- Body of the arm that carries a tracked robot's front road wheel, ahead of its pivot. Datum: the pivot's axis.
- Pivot: a steel sleeve, 34 mm outside.
- Wheel: a steel hub, 57 mm outside, its axis 160 mm ahead and 17 mm below.
- Damper: 94 mm ahead and 16 mm above, on a bush 10 mm outside and 12 mm long. The damper's fork is open 13.2 mm wide and 20 mm past the bush's axis.
- Wheel load at a 3 g bump: 1,260 N upward.
- Turning on the spot: 300 N sideways, 103 mm below the wheel's axis.
- Swings from 2.4 degrees down to 8.7 degrees up. Mud and water.
- 120 a year.

Sideways load decides the thickness. Turning bends the plate flatwise with about 300 N x 133 mm = 40 N m near the pivot; at 38 x 12.7 mm that is 39 MPa, with about 19 MPa of twist besides. The 3 g bump bends it edgewise at the damper with 1,260 x 66 = 83 N m, only 27 MPa. So 12.7 mm S355 is ample. In the 13.2 mm fork it leaves only 0.25 mm a side, though, and hot-rolled plate can come more than 0.5 mm too thick. The lug is therefore held to 12.9 mm at most, which keeps 0.15 mm a side: thicker plate is milled down to that there, evenly on both faces and for 14 mm round its hole, before the bush goes in. These faces stay free of paint, which would fill the gap, and get waterproof grease instead when the fork goes on and at every service, as rust would bind it too.

The outline is laser cut. Round the pivot's 34.2 mm hole the eye has a 27 mm radius, which leaves about 10 mm of metal for the weld. The far end widens and is hollowed to the hub's 57 mm, so that the weld wraps round about 100 degrees of it.

The damper's lug has a 14 mm radius and stands above the flank, so its hole doesn't weaken the arm. That hole is finished by drilling and reaming to 10 mm, as a laser-cut bore is too rough for a pressed bush.

The part in OpenSCAD (millimetres):

```openscad
// Leading arm. The pivot's axis is the origin; ahead is -X, and up is Y.

$fn = 96;

T_ARM = 12.7;  // 12.9 at most at the damper's lug: thicker plate is milled there, evenly on both faces
HUB_D = 57;
LEADING = [-1, [160, 17], [94, -16]];
ARM_W = 38;
ARM_EYE = 27;
BOSS_D = 34;
LUG_R = 14;
LUG_BUSH = [8, 10, 12];

wheel = LEADING[0] * LEADING[1];
lug = LEADING[0] * LEADING[2];
reach = norm(wheel);
lean = atan2(wheel.y, wheel.x);

// Rounds the inner corners and leaves the outer ones sharp.
module fillet_inner(r) {
    offset(r = -r) offset(delta = r) children();
}

// The bar from the pivot, flared towards the wheel's hub.
module bar() {
    fillet_inner(25)
        polygon([
            [0, -ARM_W / 2],
            [reach - 36, -ARM_W / 2],
            [reach - 10, -HUB_D / 2 + 5],
            [reach - 10, HUB_D / 2 - 5],
            [reach - 36, ARM_W / 2],
            [0, ARM_W / 2]
        ]);
}

module profile() {
    difference() {
        fillet_inner(5) {
            rotate(lean) bar();
            circle(ARM_EYE);
            translate(lug) circle(LUG_R);
        }
        circle(BOSS_D / 2 + 0.1);
        translate(wheel) circle(d = HUB_D);
        translate(lug) circle(d = LUG_BUSH[1]);
    }
}

linear_extrude(height = T_ARM, center = true) profile();
```
